A robotic little finger needs a soft tip that grips smooth things and looks like a fingertip, nail included.

It goes over a nylon spigot on the last segment. The spigot is 10.8 mm long and nearly round, 9 mm across at its root and 7.2 mm at its end. It leans a little: its root is centred in the shoulder, its end 0.5 mm nearer the finger's back. The segment's shoulder around the root is 12 mm across, and the tip should run on flush from it. The spigot is hollow and open in front. A sprung plunger inside comes within 0.3 mm of the opening, so your part must close it and not reach in.

Expect up to 35 N at the tip, and skin grease. The finger may be 15 mm longer than its shoulder at most. One per hand, 30 hands a year.

Grip and give ask for rubber, and NBR stands skin grease. The tip is 14 mm long. Its socket copies the spigot's taper with 0.03 mm of room for glue and stops at the spigot's end, so it closes the opening without touching the plunger. In front 3.1 mm of solid rubber takes the 35 N, and at the rim the wall is 1.5 mm.

Outside it starts at the shoulder's 12 mm, narrows to 11.2 mm and ends in a dome. The nail's bed is a shallow step of about 0.5 mm on the back. It deepens to 0.8 mm and runs out at the front, so the cavity still draws off forwards.

The socket widens toward the rim by 2 to 7° a side, so the core pulls out. A simple two-part mould that parts at the rim is enough.

CAD program (CadQuery, mm):

```python
"""Little fingertip. x = 0 is the hinge of the finger's last segment, 18 mm behind the shoulder; x points to the tip, z to the palm's side."""

import math
import cadquery as cq

SHORT = (29, 32, 6.7, 5.6, 15)
SEGMENT_FULL = 2.25
ANCHOR_PIN = (15.5, 6)
TIP_L, TIP_SOLID, TIP_WALL = 14, 3.2, 1.5
NAIL_L = 10.5
NAIL_W = 10
NAIL_DEPTH = 0.5
NAIL_R = 14
RETURN_Z = 0.8


def spaced(a, b, count):
    return [a + (b - a) * k / (count - 1) for k in range(count)]


def section(x, y0, y1, z0, z1, n):
    """The outline across x: an ellipse at n = 2, fuller above that. Each half passes through points at equal shares of its length."""
    y, z, half, edges = (y0 + y1) / 2, (z0 + z1) / 2, (y1 - y0) / 2, []
    shares = spaced(0, 1, 11)
    for high in (z1 - z, z0 - z):
        turns = spaced(0, math.pi, 201)
        fine = [cq.Vector(x, y + half * math.copysign(abs(math.cos(t)) ** (2 / n), math.cos(t)), z + high * abs(round(math.sin(t), 9)) ** (2 / n)) for t in turns]
        run = [0]
        for a, b in zip(fine, fine[1:]):
            run.append(run[-1] + (b - a).Length)
        spots = [(sum(r <= s for r in run) - 1, s) for s in (share * run[-1] for share in shares[1:-1])]
        points = [fine[0], *(fine[i] + (fine[i + 1] - fine[i]) * ((s - run[i]) / (run[i + 1] - run[i])) for i, s in spots), fine[-1]]
        ways = [cq.Vector(0, 0, math.copysign(run[-1], way * high)) for way in (1, -1)]
        edges.append(cq.Edge.makeSpline(points, tangents=ways, parameters=shares, scale=False))
    return cq.Wire.assembleEdges(edges)


def between(rows, x):
    """The row at x, on curves that pass through the given rows and never overshoot them."""
    steps = [b[0] - a[0] for a, b in zip(rows, rows[1:])]
    rates = [[(v - u) / h for u, v in zip(a, b)] for a, b, h in zip(rows, rows[1:], steps)]
    slopes = [rates[0], *([2 * p * q / (p + q) if p * q > 0 else 0 for p, q in zip(a, b)] for a, b in zip(rates, rates[1:])), rates[-1]]
    k = min(max(sum(r[0] <= x for r in rows) - 1, 0), len(steps) - 1)
    t, h = (x - rows[k][0]) / steps[k], steps[k]
    return [(1 + 2 * t) * (1 - t) ** 2 * a + t * (1 - t) ** 2 * h * p + t * t * (3 - 2 * t) * b + t * t * (t - 1) * h * q for a, b, p, q in zip(rows[k], rows[k + 1], slopes[k], slopes[k + 1])]


def inset(row, wall):
    x, y0, y1, z0, z1, n = row
    return x, y0 + wall, y1 - wall, z0 + wall, z1 - wall, n


def distal_rows(_, length, half, tip, __):
    """Round at the tip, about the return spring."""
    w, n, rim = half - 0.3, SEGMENT_FULL, tip + 0.4
    return [(ANCHOR_PIN[0], 0.1 - w, w - 0.1, 0.8 - w, 8.2, n),
            (length - TIP_L, -rim, rim, RETURN_Z - rim + 0.5, RETURN_Z + rim + 0.5, 2.1), (length - 7, -tip, tip, RETURN_Z - tip, RETURN_Z + tip, 2)]


def spigot_rows(size):
    rows, length = distal_rows(*size), size[1]
    return [inset(between(rows, length - TIP_L), TIP_WALL), inset((length - TIP_SOLID, *rows[-1][1:]), TIP_WALL + 0.5)]


def fingertip(size):
    """A fingertip's outside, less the nail and the socket for its spigot."""
    rows, length = distal_rows(*size), size[1]
    _, y0, y1, z0, z1, n = rows[-1]
    mid, half = (z0 + z1) / 2, (z1 - z0) / 2
    dome = [(length - 7 + 7 * math.sin(t), y0 * math.cos(t), y1 * math.cos(t), mid - half * math.cos(t), mid + half * math.cos(t), n) for t in spaced(0, 1.42, 7)]
    outside = cq.Solid.makeLoft([section(*row) for row in [between(rows, length - TIP_L + step) for step in spaced(0, 5.25, 4)] + dome])

    root = length - NAIL_L
    low = between(rows, root)[3]
    bed = cq.Solid.makeCylinder(NAIL_R, 2 * NAIL_L, cq.Vector(root - 2, 0, low + NAIL_DEPTH + NAIL_R - 0.1), cq.Vector(1, 0, 0.06))
    nail = (
        cq.Workplane("XY", origin=((root + length + 5) / 2, 0, 0))
        .rect(length + 5 - root, NAIL_W)
        .extrude(-10)
        .edges("|Z")
        .fillet(3.5)
        .cut(cq.Workplane(obj=bed))
    )

    spigot = spigot_rows(size)
    socket = cq.Solid.makeLoft([section(*inset(between(spigot, x), -0.03)) for x in (length - TIP_L - 1, length - TIP_SOLID)])
    return cq.Workplane(obj=outside).cut(nail).cut(cq.Workplane(obj=socket))


result = fingertip(SHORT)
```
